Across the heel of a pallet truck's forks lies a fixed shaft. A welded tube with lift levers rocks on it through 46°.

Datum: the shaft's middle.
- Two 12 mm steel lugs hold the shaft, with their outer faces at ±250 mm.
- The tube's two greased bushes run on the shaft from 211.5 to 237.5 mm on each side. They are good for about 30 MPa when moving slowly.
- Load: about 26 kN on each side, with the payload centred.
- Outside the lugs are cheeks 10 mm thick with 48 mm holes. The shaft and whatever keeps it in place must stay inside these holes, since the cheeks slide past a cover.
- It goes in from one side, and must come out again for service.
- 300 a year.

The bushes set the diameter. At 35 mm each bears 26,000 / (35 x 26) = 29 MPa, just inside the limit.

Bending is then mild, because each bush stands close to its lug. The arm is about 19.5 mm, so 26 kN gives 507 N m and 121 MPa. 42CrMo4 leaves room for shocks and gives the bushes a hard-wearing surface.

The shaft is plain from end to end: bright bar, faced, grooved and ground centreless to 34.95 mm. With no shoulder it slides in from either side. A circlip outside each lug keeps it there, in a groove 33 mm in diameter and 1.6 mm wide that begins 0.8 mm beyond the lug, which allows for the welded frame's tolerance.

A 35 mm circlip needs about 44 mm in its groove, and 47 mm while it is opened over the shaft, so it fits the 48 mm holes. At 514 mm long, the shaft ends 3 mm inside each cheek's outer face. Ending 1 mm inside would be too little: its play lets it slide 0.9 mm to one side, and in a frame welded 1 mm too narrow it would then stand 0.9 mm proud of the cheek. At 514 mm it stays 1.1 mm inside even there, and 4.6 mm is left beyond each groove.

CAD program (OpenSCAD, mm):

```openscad
// Rocker shaft.

$fn = 96;

PLAY = 0.05;  // off the shaft, in running fits and on spigots
END_PLAY = 0.8;  // between a welded lug and a circlip
PLATE_T = 10;  // thickness of the cheeks outside the lugs
FRAME_HALF = 260;
SHAFT_D = 35;
CIRCLIP = [33, 1.5];  // DIN 471: groove, thickness
SHAFT_GRIP = 2 * (FRAME_HALF - PLATE_T);
CHAMFER = 1;

// Half section points [radius, z] of a DIN 471 groove that begins at z.
function groove_of(d, z) =
    let (groove = CIRCLIP[0], width = CIRCLIP[1] + 0.1)
    [
        [(d - PLAY) / 2, z],
        [groove / 2, z],
        [groove / 2, z + width],
        [(d - PLAY) / 2, z + width]
    ];

// It ends 3 inside the cheeks, so that it stays sunk when it slides to one side in a narrow frame
end = FRAME_HALF - 3;
half = concat(
    groove_of(SHAFT_D, SHAFT_GRIP / 2 + END_PLAY),
    [
        [(SHAFT_D - PLAY) / 2, end - CHAMFER],
        [(SHAFT_D - PLAY) / 2 - CHAMFER, end],
        [0, end]
    ]
);

rotate_extrude()
    polygon(concat(
        [for (i = [len(half) - 1 : -1 : 0]) [half[i][0], -half[i][1]]],
        half
    ));
```
